- Purpose: tie the foot of a stop post back to a guide wall, passing under a sliding beam. The beam's buffers strike the post.
- Datum: the wall's face, the post's front edge, and the post's underside as level zero.
- The post covers 0 to 70 mm along the travel and 190 to 240 mm out from the wall. It rests on this piece.
- Moving parts pass 2 mm above level zero, and a rubber grommet in the beam's underside only 1 mm above it when the beam overruns its full reach, so nothing may stand higher.
- A grease tray beside the wall ends at 11 mm along the travel and reaches 29 mm out. It must not be touched.
- Load: up to 3.1 kN along the travel, either way, at 215 mm from the wall.
- Oily mist, 60 pieces a year.

The buffer's blow bends this piece sideways, like a short cantilever from the wall: 3.1 kN x 215 mm = 0.67 kNm. That calls for width along the travel, so I use a flat plate, 19.05 mm thick and 70 mm wide under the post.

Near the wall the front edge steps back to 15 mm and leaves 4 mm to the grease tray. The remaining 55 mm carries the full moment: 670,000/(19.05 x 55²/6) = 70 MPa, safe for S235. A slanted edge leads from one width to the other.

Two M8 threads, 20 mm deep, enter the end face at mid-thickness, so screws through the wall draw the strap square against it. They stand 29 mm apart; the outer one pulls 670,000 x 42/(42² + 13²) = 14.6 kN, so it needs full preload. The post is held by two M8 screws from below, countersunk into the underside.

The outline is laser-cut with 1 mm of stock on the end face, which is then milled square: a cut edge that leans 0.3 mm over the thickness would lift or drop the strap by 215 x 0.3/19.05 = 3.4 mm at the post. Drilling, tapping and powder coating follow; the end face and the threads are masked, since a soft coat in the joint would let the preload fall.

The part in CadQuery (millimetres):

```python
"""Strap. Ties the foot of the stop post to the guide wall, under the beam.
The post's front edge is at x = 380, the wall's face at y = 115 with the strap reaching out toward -y, and level zero is the top face, z = 19.05"""

import cadquery as cq

HEAVY_PLATE = 19.05
SIZE = 8  # M8 screws
PITCH = 1.25
CLEAR = 9
TAP_DRILL = 6.8
GUIDE_HEIGHT = 55  # ball guide, size 35
BEAM_W = 120
BEAM_FAR = BEAM_W / 2
POST_X, POST_Y = (380, 450), (-125, -75)
WALL_Y = BEAM_FAR + GUIDE_HEIGHT
POST_SCREWS = [(x, sum(POST_Y) / 2) for x in (397, 433)]
STRAP_SCREWS = (408, 437)

t = HEAVY_PLATE
strap = (
    cq.Workplane("XY")
    .polyline([(POST_X[0], POST_Y[0]), (POST_X[1], POST_Y[0]), (POST_X[1], WALL_Y), (395, WALL_Y), (395, 75), (POST_X[0], 45)])
    .close()
    .extrude(t)
)

# Post screws, countersunk from z = 0; the YX plane faces -z and takes (y, x)
strap = (
    strap.copyWorkplane(cq.Workplane("YX"))
    .pushPoints([(y, x) for x, y in POST_SCREWS])
    .cskHole(CLEAR, 2.24 * SIZE, 90)
)

# Tapped holes in the wall end: thread, then core drill with a conical tip
depth = 20
floor = depth + 3 * PITCH
for x in STRAP_SCREWS:
    tap = (
        cq.Workplane("XY", origin=(x, WALL_Y, t / 2))
        .polyline([
            (0, 0),
            (SIZE / 2, 0),
            (SIZE / 2, -depth),
            (TAP_DRILL / 2, -depth),
            (TAP_DRILL / 2, -floor),
            (0, -floor - 0.3 * TAP_DRILL),
        ])
        .close()
        .revolve(360, (0, 0, 0), (0, 1, 0))
    )
    strap = strap.cut(tap)

result = strap
```
